Between a drawing cone and its front bearing, a 35 mm shaft passes through a fixed shaft seal. Give the seal something to run on, and keep most of the emulsion away from it.

From the cone's back face, rearward:
- fixed seal carrier: starts at 9 mm
- seal, 45 × 62 × 8: from 9 to 17 mm
- carrier's bore behind the seal: 54 mm
- bearing's inner ring: at 55 mm

A bolt clamps cone, your part and inner ring together against a shoulder on the shaft. The shaft turns at 906 rpm in soap emulsion at 40 °C that carries fine metal. Emulsion must not creep along the shaft either. Eighty a year.

The lip rubs at π × 0.045 m × 15.1 rev/s = 2.1 m/s in a liquid full of fines. A soft sleeve would groove, and plain steel would rust, so this is 420 stainless, turned, hardened, then ground in the bore and under the lip.

One piece does three jobs. As a spacer it is 55 mm long and passes the clamping force from cone to bearing; its rear end tapers to 43 mm, to lead it through the seal's lip. As a sleeve it gives the seal its 45 mm track. At the front a disc, 68 mm across and 4 mm thick, covers the 62 mm seal and throws emulsion outward. It leaves 5 mm to the fixed carrier.

A recess in the front of the bore, 38.2 mm across and 2.7 mm deep, takes a 35 × 2 O-ring. The 1.6 mm radial gap squeezes it onto the shaft, and the cone's face shuts it in.

The part in build123d (millimetres):

```python
"""Slinger. z runs rearward along the shaft; the cone's back face, from which the brief measures, lies at z = -35."""

from build123d import *

CONE_Y0 = -35
B6207 = (35, 72, 17)
CONE_BEARING_Y = (20, 395)
SEAL, SLINGER_D, SLINGER_T = (45, 62, 8), 68, 4
SLEEVE_GROOVE = (38.2, 2.7)


def outline(points, plane=Plane.XY):
    """A closed outline; a third number rounds that corner, or chamfers it if it is negative."""
    with BuildSketch(plane) as sketch:
        with BuildLine():
            Polyline(*[p[:2] for p in points], close=True)
        make_face()
        for p in points:
            if len(p) > 2:
                (fillet if p[2] > 0 else chamfer)(sketch.vertices().sort_by_distance((p[0], p[1], 0))[0], abs(p[2]))
    return sketch.sketch


def half_section(points):
    """Half the section of a turned piece, from (diameter, z) corners."""
    return outline([(p[0] / 2, *p[1:]) for p in points], Plane.XZ)


bore, back, end, (recess, depth) = B6207[0], CONE_Y0 + SLINGER_T, CONE_BEARING_Y[0], SLEEVE_GROOVE
with BuildPart() as slinger:
    revolve(half_section([(bore, CONE_Y0 + depth), (recess, CONE_Y0 + depth, 0.5), (recess, CONE_Y0), (SLINGER_D, CONE_Y0), (SLINGER_D, back), (SEAL[0] + 2, back), (SEAL[0], back + 1),
                          (SEAL[0], end - 3), (SEAL[0] - 2, end), (bore, end, -1)]), Axis.Z)

result = slinger.part
```
